We need the cross-wall at the front of a survey aircraft's centre body, 300 a year. It stands at y = 60 mm. Measure x from the centre line and z from the chord plane.

It joins two 3 mm bay walls (inner faces x = ±117.5) and two 3 mm end ribs (inner faces x = ±332), all plywood. Two 2 mm plastic nose ribs at x = ±17 to 19 must be located but free to slide fore and aft. The plastic shells lie at z = +57 and −27 in the middle, +29 and −14 at the end ribs. They grow 0.28 % more than wood and are bedded on 2 mm of elastic adhesive.

When the parachute opens, a battery presses forward on each side with 0.46 kN, through a pad 100 × 30 mm centred on x = ±219.5, z = 8. Cooling air and two 5.5 mm motor leads pass near the centre. A 4 mm airspeed tube passes at x = −308, z = −6.

The wall ties four wooden pieces together, so it is wood too: 3 mm birch plywood, laser-cut flat with its face grain upright. End tabs 20 mm high enter the end ribs, and matching slots take the bay walls' tabs. The nose ribs get slots 0.2 mm wider than their tabs, left dry so that they slide.

The edge stays 2 mm off the shells for the elastic bead. Six pips on each edge, 16 mm long, come to within 0.05 mm of the shell and keep the bead that thick.

Both lightening windows lie inside x = ±104, so the wall is solid behind the battery pads. There it is about 62 mm high between the shells. Under the 30 mm high pad, a 100 mm wide strip sees 460 × (62 / 4 − 30 / 8) = 5.4 N·m, and 5.4 N·m / 150 mm³ = 36 MPa. That counts on the elastic bead to hold both edges. Held only by the bay wall and the end rib, 211 mm apart, the wall would see up to 200 MPa and break, so a load test must settle it. Even with both edges held, the 36 MPa needs the face grain upright: three-ply birch bears about 65 MPa along that grain, but only about 10 MPa across it.

A 24 × 44 mm opening in the middle passes air and leads. A 4.2 mm hole takes the airspeed tube.

The part in build123d (millimetres):

```python
"""Front spar, drawn flat: x toward the left wing, y up from the chord plane (the brief's z), z forward from the aft face."""

import math
from bisect import bisect
from build123d import *

SEAM = 335
LEADING = [(0, -35), (100, -27), (200, -9), (335, 32), (450, 86), (600, 158), (800, 249), (1000, 337), (1200, 425), (1280, 465),
           (1360, 516), (1440, 580), (1520, 648), (1560, 685), (1582, 715), (1594, 745), (1600, 780)]
TRAILING = [(0, 841), (100, 835), (200, 811), (335, 753), (460, 676), (545, 624), (600, 602), (665, 594), (760, 606), (860, 630),
            (1032, 684), (1270, 770), (1510, 856), (1560, 874), (1582, 881), (1594, 878), (1600, 866)]
CROWN = [(0, 72), (150, 68), (335, 56), (600, 38), (800, 28), (1032, 21.6), (1150, 21), (1270, 19.8), (1350, 18.6), (1430, 16.6),
         (1510, 14), (1560, 10), (1585, 6), (1600, 1.8)]
BELLY = [(0, 33), (150, 31), (335, 24), (600, 15), (1032, 9), (1510, 5.4), (1560, 4.2), (1585, 2.9), (1600, 1.2)]
AIRFOIL = {1: (1.0, 1.0, 0.3), -1: (1.25, 0.55, 1.8)}  # fullness at nose, middle and tail, above (1) and below (-1); the tail is reflexed, which trims the wing
CENTRE_SKIN, PANEL_SKIN = 1.0, 0.8
TAIL_LAND = 0.35  # each skin is thinned by this much at the trailing edge, which gives the bond a land
GLUE = 0.1
PLY = 3
TAB = 20
SLOT_PLAY = 0.2
WEB, BEAD, PIP, PIP_GAP = 2, 2, 16, 0.05  # ABS ribs; the bead; the waxed pips that keep it so thick, and on which the shells slide: length, and gap
BEDDED = (PLY, BEAD)  # a frame piece's thickness, and its gap to the shells
SPAR_PIPS = (-270, -160, -60, 60, 160, 270)
FRONT_SPAR_Y = 60
SPAR_TAB_Z = 8
WALL_X = 117.5
JOINT_X = SEAM - PLY
NOSE_RIB_X = 17
PITOT_X = -308
PITOT_Z = -6
PITOT_HOLE = 4.2


def along(rows, x):
    """The value at span station x, on a smooth curve through the rows."""
    def slope(i):
        if i == 0:
            return 0
        before = rows[i][0] - rows[i - 1][0]
        rate = (rows[i][1] - rows[i - 1][1]) / before
        if i == len(rows) - 1:
            return 1.2 * rate
        after = rows[i + 1][0] - rows[i][0]
        return (rate * after + (rows[i + 1][1] - rows[i][1]) / after * before) / (before + after)

    k = min(bisect([row[0] for row in rows], abs(x)), len(rows) - 1) - 1
    (x0, a), (x1, b) = rows[k], rows[k + 1]
    step, t = x1 - x0, (abs(x) - x0) / (x1 - x0)
    return (1 + 2 * t) * (1 - t) ** 2 * a + t * t * (3 - 2 * t) * b + step * t * (1 - t) * ((1 - t) * slope(k) - t * slope(k + 1))


def spread(a, b, count):
    return [a + (b - a) * k / count for k in range(count + 1)]


def airfoil(s, side):
    nose, middle, tail = AIRFOIL[side]
    return math.sqrt(s) * (1 - s) * (nose * (1 - s) ** 2 + 2 * middle * s * (1 - s) + tail * s * s)


AIRFOIL_PEAK = {side: max((airfoil(s, side), s) for s in spread(0, 1, 200)) for side in AIRFOIL}


def wall_at(x):
    return CENTRE_SKIN if abs(x) < SEAM else PANEL_SKIN


def chord_ends(x, inset=0):
    """Leading and trailing y at x, inside a skin that is inset thick."""
    lean = math.hypot(1, along(LEADING, abs(x) + 0.5) - along(LEADING, abs(x) - 0.5))
    return along(LEADING, x) + inset * lean, along(TRAILING, x)


def rise(x, s, side, wall, inner):
    """z of the skin at the share s of the chord."""
    peak, peak_at = AIRFOIL_PEAK[side]
    share = airfoil(s, side) / peak
    skin = 0 if inner else wall * (share if s < peak_at else 1)
    return side * ((along(CROWN if side > 0 else BELLY, x) - wall) * share - TAIL_LAND * s ** 8 + skin)


def skin_z(x, y, side, inner=False):
    front, back = chord_ends(x, wall_at(x) * inner)
    return rise(x, min(max((y - front) / (back - front), 0), 1), side, wall_at(x), inner)


def spar_z(x, y, side, thick=WEB, gap=GLUE):
    return side * (min(abs(skin_z(x, at, side, True)) for at in (y, y + thick)) - gap)


def bedded(outline, stations):
    """A frame piece's outline(gap), which leaves room for the elastic bead but for a pip at each station."""
    with BuildSketch() as pips:
        with Locations(*[(at, 0) for at in stations]):
            Rectangle(PIP, 200)
        add(outline(PIP_GAP), mode=Mode.INTERSECT)
    with BuildSketch() as both:
        add(outline(BEAD))
        add(pips.sketch)
    return both.sketch


def window(start, end, low, high):
    """A lightening hole with round corners, between the curves low and high."""
    with BuildSketch() as hole:
        Polygon((start, low(start)), (end, low(end)), (end, high(end)), (start, high(start)), align=None)
        fillet(hole.vertices(), min(6, int(0.4 * min(end - start, *(high(at) - low(at) for at in (start, end))))))
    return hole.sketch


def cross_section(y, half, thick=WEB, gap=GLUE, lift=0):
    """The outline of a wall across the body, from shell to shell, or lifted off the belly."""
    with BuildSketch() as outline:
        with BuildLine():
            top, under = (Spline(*[(x, spar_z(x, y, side, thick, gap) + up) for x in spread(-half, half, 20)]) for side, up in ((1, 0), (-1, lift)))
            Line(top @ 0, under @ 0)
            Line(top @ 1, under @ 1)
        make_face()
    return outline.sketch


def spar_outline(y):
    with BuildSketch() as outline:
        add(bedded(lambda gap: cross_section(y, JOINT_X, PLY, gap), SPAR_PIPS))
        with Locations((JOINT_X, SPAR_TAB_Z), (-JOINT_X, SPAR_TAB_Z)):
            Rectangle(2 * PLY, TAB)
        with Locations(*[(side * (WALL_X + PLY / 2), SPAR_TAB_Z) for side in (1, -1)]):
            Rectangle(PLY + SLOT_PLAY, TAB + SLOT_PLAY, mode=Mode.SUBTRACT)
    return outline.sketch


def spar_window(y, start, end):
    return window(start, end, lambda x: spar_z(x, y, -1, *BEDDED) + 11, lambda x: spar_z(x, y, 1, *BEDDED) - 11)


with BuildPart() as spar:
    with BuildSketch():
        add(spar_outline(FRONT_SPAR_Y))
        for start, end in [(-104, -26), (26, 104)]:
            add(spar_window(FRONT_SPAR_Y, start, end), mode=Mode.SUBTRACT)
        with Locations(*[(side * (NOSE_RIB_X + WEB / 2), SPAR_TAB_Z) for side in (1, -1)]):
            Rectangle(WEB + SLOT_PLAY, TAB + SLOT_PLAY, mode=Mode.SUBTRACT)
        with Locations((0, 12)):  # cooling air and the controller's leads
            RectangleRounded(24, 44, 6, mode=Mode.SUBTRACT)
        with Locations((PITOT_X, PITOT_Z)):
            Circle(PITOT_HOLE / 2, mode=Mode.SUBTRACT)
    extrude(amount=PLY)

result = spar.part
```
